Where a robot's welding hose meets its connectors, it needs a sleeve that holds the hose's conduit straight and covers live metal. One design serves both ends of the hose, so the yearly need is 800.

Measure from the connector's shoulder toward the hose. At the torch, a knurled brass spigot of 24.1 mm diameter runs to 18 mm, followed by a 12 mm nipple that ends at 30 mm. At the wire feeder the spigot is also 24.1 mm, but it is smooth and runs to 30 mm. Both carry welding current. The torch's shoulder is 27 mm across and must be covered. The corrugated conduit needs a 35 mm bore. Keep within 50 mm diameter and 140 mm length. The hose swings with every move of the wrist, and the spigots get warm.

Both connectors share a 24.1 mm spigot, so a 24 mm bore presses onto either with 0.1 mm of interference. The torch's knurl keeps its grip when the plastic warms. The feeder's smooth spigot does not: across 24 mm, acetal grows about 0.0022 mm per degree more than brass, so the press is gone after some 46 degrees of warming, and the swinging hose can then pull the cuff off live metal. So the designer of the feeder's connector is asked to knurl that spigot too, in a diamond pattern from 7 to 16 mm, with the crests raised to about 24.5 mm. In the same 24 mm bore that makes the press 0.5 mm, which only some 227 degrees of warming would undo, more than acetal survives. No cuff may go onto a feeder spigot that is still smooth. This bore is 32 mm deep, which covers the longer spigot and the torch's nipple before the conduit's space begins.

From there a 35 mm bore runs 88 mm to the mouth and takes the conduit's end, so that the hose does not bend at the joint. The cuff is 120 mm long in all.

The connector end is 32 mm in diameter and hides the 27 mm live shoulder. It widens to 44 mm over 28 mm, then steps to 42 mm near the hose, leaving 3.5 mm of wall there and 2.5 mm at the chamfered lip.

Acetal insulates and is tough enough for the swinging hose. At 800 a year it is turned from blue rod, without a mould.

The model, in CadQuery:

```python
"""Hose cuff."""

import cadquery as cq

CUFF_L = 120
CUFF_SEAT = 24

# (diameter, z)
CUFF_PROFILE = [(32, 0), (44, 28), (44, 88), (42, 90), (42, CUFF_L - 2), (40, CUFF_L), (35, CUFF_L), (35, 32), (CUFF_SEAT, 32), (CUFF_SEAT, 0)]

result = (
    cq.Workplane("XZ")
    .polyline([(d / 2, z) for d, z in CUFF_PROFILE])
    .close()
    .revolve(360, (0, 0, 0), (0, 1, 0))
)
```
